- Holds the sensor that counts the turns of a bale wrapper's table.
- Sensor: M12 x 1 threaded body, 45 mm long, level, clamped by two thin nuts 18 mm across flats. Its axis is the datum.
- Support: an upright steel face, parallel to the axis and 20 mm to one side. It is usable from 5 mm below the axis down to 70 mm below; above that it steps back 5 mm.
- Turning parts pass 29 mm above the axis and sink up to 6 mm under a full bale. Keep everything within 20 mm above the axis.
- Load: the sensor's own weight, vibration, and a knock from crop or a boot.
- Outdoors, on a painted frame.
- 300 a year.

The sound part of the support begins below the sensor, so the bracket needs a tail. I cut it from 5 mm S235 plate by laser and weld its straight edge to the face before painting. The edge runs from 15 mm above the axis to 58 mm below, which gives about 53 mm of weld on the usable face.

The hole is 13 mm for the M12 body. The nuts reach 10.4 mm from the axis at their corners. With 15 mm of plate above and on the free side they seat fully, and the top stays inside the 20 mm limit. On the support side 20 mm leaves room for the weld beside the nut.

The lower edge slopes from the free side down to the tail, so the plate is deepest at the weld, where a knock bends it most. The two free corners are rounded to 10 mm. The sensor's gap is set with its nuts, so the bracket needs no slot.

CAD program (OpenSCAD, mm):

```openscad
// Sensor bracket.

$fn = 96;

ARM_TUBE = [50, 80, 6];
LIGHT = 5;
M12_HOLE = 13;
ARM_Y = 370;
ARM_IN = ARM_Y - ARM_TUBE[0] / 2;
SENSOR = [845, 320, 108];

edge = ARM_IN - LIGHT - SENSOR[1];
corner_r = 10;
eps = 0.01;

// Plate outline: rounded on the left, sharp along the right edge
module outline() {
    hull() {
        offset(r = corner_r)
            offset(delta = -corner_r)
                polygon([[edge, -58], [edge, 15], [-15, 15], [-15, -15]]);
        polygon([[edge, -58], [edge, 15], [0, 15]]);
    }
}

difference() {
    linear_extrude(height = LIGHT)
        outline();
    translate([0, 0, -eps])
        cylinder(d = M12_HOLE, h = LIGHT + 2 * eps);
}
```
